- Carries the two swinging blades of a drone's rotor on top of its motor.
- Datum: rotor axis, z = 0 on the motor's boss, x toward the blades.
- Motor: flat boss 48 mm across, four M4 threads at x = ±11, y = ±11; a round head 16.00 mm across stands 2.5 mm up in the middle and centres the part.
- Blade pivots at x = ±38. Each has an M8 x 30 bolt that comes down through a 4 mm strap, which joins both bolts, and a 16 mm sleeve, and must hold in this part. The friction washers under the blades are 32 mm across.
- Each blade pulls outward with 3.7 kN at 3,200 rpm. Peak torque is 10 N m, lift 237 N.
- Rain and fertiliser.
- 8,000 a year, four per drone.

Everything that this part meets is flat or a round hole, so it can be a plate. Laser-cut 6061-T6 needs no forming tool, and one jig places the holes.

The M8 bolt has 30 - 4 - 16 = 10 mm left, so the plate is 10 mm thick and the bolt fills its thread. A 36 mm width backs the 32 mm washers fully. Round ends on the pivots make the part 112 mm long.

The pull of the two blades balances through the plate. Its narrowest section is across the centre hole: (36 - 16) × 10 = 200 mm². The strap above the blades takes about half of the 3.7 kN, which leaves some 9 MPa there.

The centre hole is reamed to 16.03 mm, so the motor's head sets the balance and the four 4.3 mm screw holes only clamp. Tumbling takes off the laser's edge before anodising.

The part in OpenSCAD (millimetres):

```openscad
// Propeller hub.

$fn = 96;

SHAFT_HEAD_D = 16;
HUB_T = 10;
HUB_W = 36;
HUB_BOLT = 11;
BLADE_PITCH = 76;
SIDES = [-1, 1];

module bore(x, y, d) {
    translate([x, y, -1])
        cylinder(d = d, h = HUB_T + 2);
}

module hub_taps() {
    for (i = SIDES)
        bore(i * BLADE_PITCH / 2, 0, 8);
}

module hub_holes() {
    for (i = SIDES, j = SIDES)
        bore(i * HUB_BOLT, j * HUB_BOLT, 4.3);
    bore(0, 0, SHAFT_HEAD_D + 0.03);
}

module hub_blank() {
    linear_extrude(HUB_T)
        hull()
            for (i = SIDES)
                translate([i * BLADE_PITCH / 2, 0])
                    circle(d = HUB_W);
}

difference() {
    hub_blank();
    hub_taps();
    hub_holes();
}
```
